We need the lower back cover of a robot's camera mast, which has to grow out of the round base without a step. Heights are from the floor, x from the base's axis toward the mast's back.

At 295 mm it continues a 420 mm circle. At 960 it meets the upper cover: a D, flat side at x = 113 and 164 mm wide, back at x = 191. Its front edge follows the cone's seam from x = 98 at 308 mm (upright below that) to x = 39 at 434. From there it follows a 74 mm radius up to x = 113 at 508, then runs straight up. A bezel goes on the edge above 434.

One M3 screw enters the frame at the very back, 306 mm up. A rib at 735 mm, shaped to your inside, ties it to the mast's frame. The frame's post reaches x = 183, y = ±20. The cover comes off backward. Light knocks only; 150 a year.

The cover is open toward the front, so it can be vacuum formed over a form that lies with its back up, and it comes off the robot the same way. Formed upright, together with the cone, it would be a draw of 665 mm with a thin, uneven wall.

The sections narrow steadily from the front edge to the back. That gives more than 2 degrees of draft even where the seam meets the deck, and about 12 along the mast. No split form is needed.

The wall is 3 mm ABS, which leaves 5 mm between the post and the inside of the back. It takes a 5 mm sheet: along the mast, 164 mm of width stretch to about 250 mm of skin, and a 3 mm sheet would end up near 2 mm. The lofted shape changes from circle to D with no step at the base.

Seam, curved front edge and top are routed afterwards from both sides. The top is cut 0.4 mm short of 960 as a gap to the upper cover. A single 3.4 mm hole in the band takes the screw at the back, and the rib holds the rest.

The part in CadQuery (millimetres):

```python
"""Mast base."""

import math
import cadquery as cq

BASE_R = 210
WALL = 3  # of all shells
SEAM_GAP = 0.4
SLIT_Z = 273
BAND_Z = 295
CONE_Z = 316
DECK_Z = 434
SEAM_Z = 960
BAND_DRAFT = 1.1  # the band narrows upward by this much in radius, in line with the cone's
CREASE_ROUND = 4  # each side of the edge between band and cone
DECK_X, DECK_HALF, DECK_CORNER = -79, 121, 42
FACE_X, SWEEP_R = 113, 74  # the flat face of the mast, and the curve in which the deck sweeps up into it
MAST_BACK, MAST_FULL, MAST_POWER = 191, 90, 2.8
SPLIT_X, SPLIT_LEAN, SPLIT_KNEE_Z = FACE_X - SWEEP_R, 25, 308  # the seam between cone and mast base
CONE_R = BASE_R - BAND_DRAFT
ROWS = [
    (CONE_Z, -CONE_R, CONE_R, CONE_R, CONE_R, 2),
    (375, -144, 122, 163, 208, 2.25),
    (DECK_Z, DECK_X, DECK_CORNER, DECK_HALF, 205, 2.6),
    (470, -52, DECK_CORNER, 109, 203, 2.7),
    (510, -46, DECK_CORNER, 102, 201, MAST_POWER),
    (600, -46, DECK_CORNER, 94, 198, MAST_POWER),
    (760, -46, DECK_CORNER, MAST_FULL, 193, MAST_POWER),
    (900, -46, DECK_CORNER, MAST_FULL, MAST_BACK, MAST_POWER),
    (SEAM_Z, -46, DECK_CORNER, MAST_FULL, MAST_BACK, MAST_POWER),
]
SECTIONS, SECTION_POINTS = 36, 24
BAND_SCREW_Z = 306
CLEAR = {3: 3.4, 4: 4.5, 5: 5.5, 6: 6.6, 8: 9}  # ISO 273 clearance holes


def row_at(z):
    """The section's sizes at any height, on curves through ROWS that never overshoot."""
    rates = [[(v - u) / (b[0] - a[0]) for u, v in zip(a, b)] for a, b in zip(ROWS, ROWS[1:])]
    slopes = [rates[0], *([2 * p * q / (p + q) if p * q > 0 else 0 for p, q in zip(a, b)] for a, b in zip(rates, rates[1:])), rates[-1]]
    k = min(max(sum(row[0] <= z for row in ROWS) - 1, 0), len(ROWS) - 2)
    h = ROWS[k + 1][0] - ROWS[k][0]
    t = (z - ROWS[k][0]) / h
    return [(1 + 2 * t) * (1 - t) ** 2 * a + t * (1 - t) ** 2 * h * p + t * t * (3 - 2 * t) * b + t * t * (t - 1) * h * q for a, b, p, q in zip(ROWS[k], ROWS[k + 1], slopes[k], slopes[k + 1])]


def spaced(fine, count):
    """Points at even steps along a fine polyline."""
    run = [0]
    for a, b in zip(fine, fine[1:]):
        run.append(run[-1] + (b - a).Length)
    points = [fine[0]]
    for k in range(1, count):
        s = run[-1] * k / count
        i = sum(r <= s for r in run) - 1
        points.append(fine[i] + (fine[i + 1] - fine[i]) * ((s - run[i]) / (run[i + 1] - run[i])))
    return [*points, fine[-1]]


def half_outline(row):
    z, front, corner, half, back, power = row
    quarter = [k * math.pi / 400 for k in range(201)]
    nose = [cq.Vector(front + corner * (1 - math.cos(a)), half - corner * (1 - math.sin(a)), z) for a in quarter]
    tail = [cq.Vector(back * math.sin(a) ** (2 / power), half * math.cos(a) ** (2 / power), z) for a in quarter[:-1]]
    return spaced([cq.Vector(front, 0, z), *nose, *tail, cq.Vector(back, 0, z)], SECTION_POINTS)


def ring_points(z, wall=0):
    """Points round the section at z, or round the room that lies one wall inside the sloping skin."""
    here, above = (points + [cq.Vector(p.x, -p.y, p.z) for p in points[-2:0:-1]] for points in (half_outline(row_at(z)), half_outline(row_at(z + 1))))
    inward = [(here[(k + 1) % len(here)] - here[k - 1]).normalized().cross(cq.Vector(0, 0, 1)) for k in range(len(here))]
    return [p + n * (wall * math.hypot(1, (q - p).dot(n))) for p, q, n in zip(here, above, inward)]


def ring(points):
    return cq.Wire.assembleEdges([cq.Edge.makeSpline(points, periodic=True, parameters=list(range(len(points) + 1)))])


def round_points(r, z):
    return [cq.Vector(p.x * r / CONE_R, p.y * r / CONE_R, z) for p in ring_points(CONE_Z)]


def band_r(z):
    return BASE_R - BAND_DRAFT * (z - BAND_Z) / (CONE_Z - BAND_Z)


def skin(wall=0, past=0):
    """Band, cone and mast base as one body; with a wall, the room inside. It runs on by past at both ends."""
    low, crease = (round_points(band_r(z) - wall, z) for z in (CONE_Z - CREASE_ROUND, CONE_Z - 0.42 * wall))
    start = CONE_Z + CREASE_ROUND - 0.5 * wall
    high = ring_points(start, wall)
    band = cq.Solid.makeLoft([ring(round_points(band_r(BAND_Z - past) - wall, BAND_Z - past)), ring(low)], True)
    blend = cq.Solid.makeLoft([ring([a * (1 - t) ** 2 + b * (2 * t * (1 - t)) + c * t**2 for a, b, c in zip(low, crease, high)]) for t in (0, 0.33, 0.67, 1)])
    body = cq.Solid.makeLoft([ring(high), *(ring(ring_points(CONE_Z + (SEAM_Z - CONE_Z) * k / SECTIONS, wall)) for k in range(1, SECTIONS + 1))])
    parts = [blend, band]
    if past:
        top_face = cq.Workplane(obj=body).faces(">Z").val()
        parts.append(cq.Solid.extrudeLinear(top_face, cq.Vector(0, 0, past)))
    return cq.Workplane(obj=body.fuse(*parts).clean())


def split_x(z):
    return SPLIT_X + (DECK_Z - max(z, SPLIT_KNEE_Z)) * math.tan(math.radians(SPLIT_LEAN))


def make_mast_base():
    top = SEAM_Z - SEAM_GAP
    side = (
        cq.Workplane("XZ")
        .moveTo(FACE_X, DECK_Z + SWEEP_R)
        .lineTo(FACE_X, top)
        .lineTo(2 * BASE_R, top)
        .lineTo(2 * BASE_R, SLIT_Z)
        .lineTo(split_x(SLIT_Z), SLIT_Z)
        .lineTo(split_x(SPLIT_KNEE_Z), SPLIT_KNEE_Z)
        .lineTo(SPLIT_X, DECK_Z)
        .threePointArc(
            (SPLIT_X + SWEEP_R * math.sqrt(0.5), DECK_Z + SWEEP_R * (1 - math.sqrt(0.5))),
            (FACE_X, DECK_Z + SWEEP_R),
        )
        .close()
        .extrude(2 * BASE_R, both=True)
    )
    screw = (
        cq.Workplane("YZ", origin=(BASE_R + 1, 0, BAND_SCREW_Z))
        .circle(CLEAR[3] / 2)
        .extrude(-2 * WALL)
    )
    return skin().cut(skin(WALL, 10)).intersect(side).cut(screw)


result = make_mast_base()
```
